In a robot gripper with one moving thumb, this is the jaw that stays still, fixed to the tail of the servo that drives the thumb. From the jaw's axis at the servo's mid-height, the servo is 24.7 mm wide and 32 mm high and ends 35.1 mm to the right, with free M2 holes in its top and bottom 10 mm ahead and 29 mm right, and leads leaving its tail 11.5 mm above and below the middle, while its mounting frame holds it up to 4 mm behind the axis. A 20 mm game piece must be held flat about 50 to 57 mm out, against a thumb pad that then lies on a line from the axis turned 5.5° to the right. The pads normally press with 10 N, but 59 N is possible if the servo stalls; 200 a year.

The piece sets the pad: parallel to the thumb's line, 20 mm beside it, from 49.5 to 56.5 mm out, so both pads lie flat on it.

I print the finger in PETG, lying down, so that the layers run along it and bending does not pull them apart. At its weakest section outside the root, 17 mm beyond it, it is 19 mm high and about 12 mm deep. At 59 N and 22 mm of lever, that is 1,300 N mm over some 480 mm³, or 3 MPa.

The root wraps the servo's tail with two flanges 32.2 mm apart, so the case takes the finger's twist. The grip, though, pushes the finger off the tail, and only the two M2 screws hold it there. The pad begins 37 mm ahead of them and the root bears on the tail's corner 21 mm behind them, so 59 N loads them with 59 × (37 + 21) / 21, or 163 N: 81 N each. Their heads are sunk 1.6 mm, with 2.1 mm of plastic under them, which the 2 mm shanks press with 19 MPa. Behind the tail the root is hollowed to a 1.6 mm wall, where both leads turn back toward the wrist. There the tail's push of 104 N, on 11.6 mm of lever, makes 1,200 N mm over some 90 mm³, or 13 MPa. PETG yields near 45 MPa, so both places hold.

CAD program (CadQuery, mm):

```python
"""Finger. The fixed jaw: its root wraps the tail of the jaw servo.

The jaw's axis stands at x 118, y 11, and z 0 is the servo's mid-height; x points ahead, y to the left and z up.
"""

import cadquery as cq

GAP = 0.2                       # a side, round a servo or tube in a printed pocket
SEAT = 0.1                      # a side, where screws draw a pocket's walls onto a servo
WALL = 1.6
CLEAR = {2: 2.4, 2.2: 2.6, 2.5: 2.9, 3: 3.4, 4: 4.5}
HEAD_ROOM = {2: 4.6, 2.2: 4.8, 3: 6.2}
BIG_TAIL = 35.1
BIG_W = 24.7
BIG_H = 32
BIG_FAR = 29
BIG_ROW = 10
BIG_SOCKET = 11.5                               # two bus sockets in the tail
PLUG_W = 10
J6_X, J6_Y = 118, 11
FINGER_H, ROOT_H = 19, 39.6
ROOT_X, ROOT_Y, ROOT_STEP = (106, 133), (-30.5, -11), 118.5
FINGER_STEP, FINGER_NOTCH = (150, -13.5), -18.5
PAD_R, PAD_ANGLE = (49.5, 56.5), -5.5           # the finger's pad, along a line from the jaw's axis
PAD_GAP = 20                                    # and this far beside it: the pads are parallel on a game piece


def block(xs, ys, zs):
    """A block between three pairs of faces."""
    lows, highs = zip(xs, ys, zs)
    size = [b - a for a, b in zip(lows, highs)]
    return cq.Workplane("XY").box(*size, centered=False).translate(lows)


def both(size):
    return -size, size


SERVO6_TAIL = J6_Y - BIG_TAIL
PAD = (
    cq.Location((J6_X, J6_Y, 0))
    * cq.Location((0, 0, 0), (0, 0, 1), PAD_ANGLE)
    * cq.Location((0, -PAD_GAP, 0))
)
FINGER_SCREW = (J6_X + BIG_ROW, J6_Y - BIG_FAR, ROOT_H / 2 - 1.6)

heel, tip = ((PAD * cq.Location((r, 0, 0))).toTuple()[0][:2] for r in PAD_R)
step_x, step_y = FINGER_STEP
part = (
    cq.Workplane("XY", origin=(0, 0, -FINGER_H / 2))
    .polyline([
        (ROOT_X[1], ROOT_Y[0]),
        (ROOT_X[1], ROOT_Y[1]),
        (step_x, step_y),
        (step_x, FINGER_NOTCH),
    ])
    .threePointArc((step_x + 8, FINGER_NOTCH + 0.3), heel)
    .lineTo(*tip)
    .spline(
        [
            (tip[0] - 2.5, tip[1] - 6.5),
            (step_x + 9, ROOT_Y[0] + 1.5),
            (step_x - 3, ROOT_Y[0] - 0.6),
            (ROOT_X[1], ROOT_Y[0]),
        ],
        includeCurrent=True,
    )
    .close()
    .extrude(FINGER_H)
)
# the pad's heel and tip
part = part.edges("|Z").filter(lambda e: e.Center().x > step_x + 1).fillet(0.8)
part = (
    part.faces("<Z or >Z")
    .edges()
    .filter(lambda e: e.Center().x > ROOT_X[1] + 1)
    .chamfer(0.5)
)

root = block((ROOT_STEP, ROOT_X[1]), ROOT_Y, both(ROOT_H / 2)).edges("|Z").fillet(0.8)
back = (
    block((ROOT_X[0], ROOT_STEP + 1), (ROOT_Y[0], SERVO6_TAIL - GAP), both(ROOT_H / 2))
    .edges("|Z")
    .fillet(0.8)
)
part = part.union(root).union(back)

servo = block((ROOT_X[0], J6_X + BIG_W / 2 + GAP), (SERVO6_TAIL - GAP, 0), both(BIG_H / 2 + SEAT))
leads = block((ROOT_X[0], J6_X + PLUG_W / 2 + 1), (ROOT_Y[0] + WALL, 0), both(BIG_SOCKET + 3))
part = part.cut(servo).cut(leads)

x, y, seat = FINGER_SCREW
screw = (
    cq.Workplane("XY", origin=(x, y, BIG_H / 2))
    .circle(CLEAR[2] / 2)
    .extrude(4)
    .union(cq.Workplane("XY", origin=(x, y, seat)).circle(HEAD_ROOM[2] / 2).extrude(4))
)
part = part.cut(screw).cut(screw.mirror("XY"))

result = part
```
